Upright at the front of a school sumo robot stands a plate that holds its two distance sensors and gives it a face. Heights run from the deck it stands on, widths from the robot's middle.

- Sensors: M18 threaded barrels at ±24 mm, 11.9 mm high, clamped by ring nuts 23 mm across.
- Deck: 2.8 mm thick and closed underneath by a steel sheet, with two slots 3.1 x 8.3 mm at ±12 mm.
- M3 screws rise through the deck at ±39.7 mm and end 7.3 mm above it.
- A second deck's edge lies 0.3 mm behind the plate, from 25 to 27.8 mm high.
- Collision: 60 N rearward, midway between the sensors.
- It should look like an animal, and pupils fit it with a screwdriver.
- Width limit 100 mm; 1,000 a year; cheap.

A plate that stands on a deck needs a joint that a laser can cut. Two tabs, 2.3 mm long, drop into the deck's slots and stop 0.5 mm short of the steel below; their corners are chamfered to find the way in. At ±39.7 mm, T-slots hold ordinary M3 nuts, 3.2 mm up, and the rising screws pull the plate down. A third T-slot in the middle stays empty.

The material is 2.8 mm acrylic. In a collision the plate spans from its foot to the upper deck's edge, 25 mm up. At sensor height the bending moment is 60 x 11.9 x 13.1 / 25 = 374 N mm. Even if only the 29.8 mm strip between the two sensor holes carries it, the stress is 374 / (29.8 x 2.8² / 6) = 10 MPa.

The face costs only cutting time: the sensors are its eyes, two slanted slots its brows, and the top edge rises from 35.5 to 41 mm at the corners as horns.

The model, in CadQuery:

```python
"""Face plate. Lies flat: x across the robot, y up from the deck it stands on."""

import cadquery as cq

M3_HOLE = 3.2
ACRYLIC = 2.8
CUT_R = 0.5  # chamfer on the tabs' corners
BODY_W = 96
FACE_H = 35.5
HORN_H = 41
HORN_Y = 37.5
EYE_Y, EYE_H, EYE_HOLE_D = 24, 11.9, 18.2
BROW = [(12, 23.8), (16.5, 22), (35, 31), (30.7, 32.4)]
T_SLOT_Y, T_SLOT_H = 39.7, 9.8
NUT_SLOT, NUT_SLOT_H = (5.7, 3.5), 3.2
FACE_TAB_Y = 12
FACE_TAB_W = 8
FACE_TAB_L = 2.3


def row(count, pitch):
    """Places of a row of T-slots along x, about its middle."""
    return [((k - (count - 1) / 2) * pitch, 0) for k in range(count)]


foot = (True, False, False)
tab = cq.Workplane("XY", origin=(FACE_TAB_Y, -FACE_TAB_L, 0)).box(
    FACE_TAB_W, FACE_TAB_L, ACRYLIC, centered=foot
)
brow = cq.Workplane("XY").polyline(BROW).close().extrude(ACRYLIC)
screw_slots = cq.Workplane("XY").pushPoints(row(3, T_SLOT_Y)).box(M3_HOLE, T_SLOT_H, ACRYLIC, centered=foot)
nut_slots = (
    cq.Workplane("XY", origin=(0, NUT_SLOT_H, 0))
    .pushPoints(row(3, T_SLOT_Y))
    .box(*NUT_SLOT, ACRYLIC, centered=foot)
)

plate = (
    cq.Workplane("XY")
    .polyline([(0, 0), (BODY_W / 2, 0), (BODY_W / 2, HORN_H), (HORN_Y, FACE_H), (0, FACE_H)])
    .close()
    .extrude(ACRYLIC)
    .union(tab)
    .cut(brow)
    .mirror("YZ", union=True)
    .cut(screw_slots)
    .cut(nut_slots)
)
plate = plate.edges("|Z").edges("<Y").chamfer(CUT_R)
plate = (
    plate.faces(">Z")
    .workplane(origin=(0, 0, ACRYLIC))
    .pushPoints([(-EYE_Y, EYE_H), (EYE_Y, EYE_H)])
    .hole(EYE_HOLE_D)
)

result = plate
```
